When a palletizing robot is craned into place, its whole weight hangs on this cross member near the top of the mast. It passes through two 36.4 mm holes in line in the legs of a steel channel, whose 8 mm legs measure 250 mm over their outer faces, and takes an M16 swivel eye at each end, with 23 mm of thread and a 35 mm seat. Each eye bears 415 kg, pulled 20 degrees outward from the vertical at a point 33 mm outside its seat; 60 are made a year.

Each eye pulls its end of the bar up with 415 x 9.81 x cos 20° = 3.8 kN. One bar through both legs joins the two eyes, so neither leg is bent by its own eye alone.

It is S235 round bar, 36 mm across, which gives the 35 mm seat full support. At 260 mm it stands 5 mm out of each leg and leaves a corner for the weld. At the leg's outer face the lever is 38 mm, so the moment is 145 N m. On the section left round the M16 thread, 4,400 mm³, that is 33 MPa.

Each end has 27 mm of thread, with the drill 6 mm deeper, so the eye seats before its screw bottoms. The bar is faced and chamfered on the lathe. The threads are tapped after welding, so that heat and spatter can't spoil them.

The model, in CadQuery:

```python
"""Eye bar. Crosses the channel, and is welded in both legs; a lifting eye is screwed into each end."""

import math
import cadquery as cq

PITCH = {3: 0.5, 4: 0.7, 5: 0.8, 6: 1, 8: 1.25, 10: 1.5, 12: 1.75, 16: 2}
EYE_BAR = (36, 260)
EYE_THREAD = 24


def boss(d, z0, z1):
    return cq.Workplane("XY", origin=(0, 0, z0)).circle(d / 2).extrude(z1 - z0)


def blind_threads(d, z0, z1):
    """Tapped from z0 to z1, and drilled three pitches deeper."""
    drill = math.ceil(round(10 * (d - PITCH[d]), 3)) / 10
    return boss(d, z0, z1).union(boss(drill, z0, z1 + math.copysign(3 * PITCH[d], z1 - z0)))


EYE_BAR_THREADS = [(side * EYE_BAR[1] / 2, side * (EYE_BAR[1] / 2 - EYE_THREAD - 3)) for side in (-1, 1)]

d, end = EYE_BAR[0], EYE_BAR[1] / 2
part = boss(d, -end, end).faces("|Z").edges().chamfer(0.5)
for z0, z1 in EYE_BAR_THREADS:
    part = part.cut(blind_threads(16, z0, z1))

result = part
```
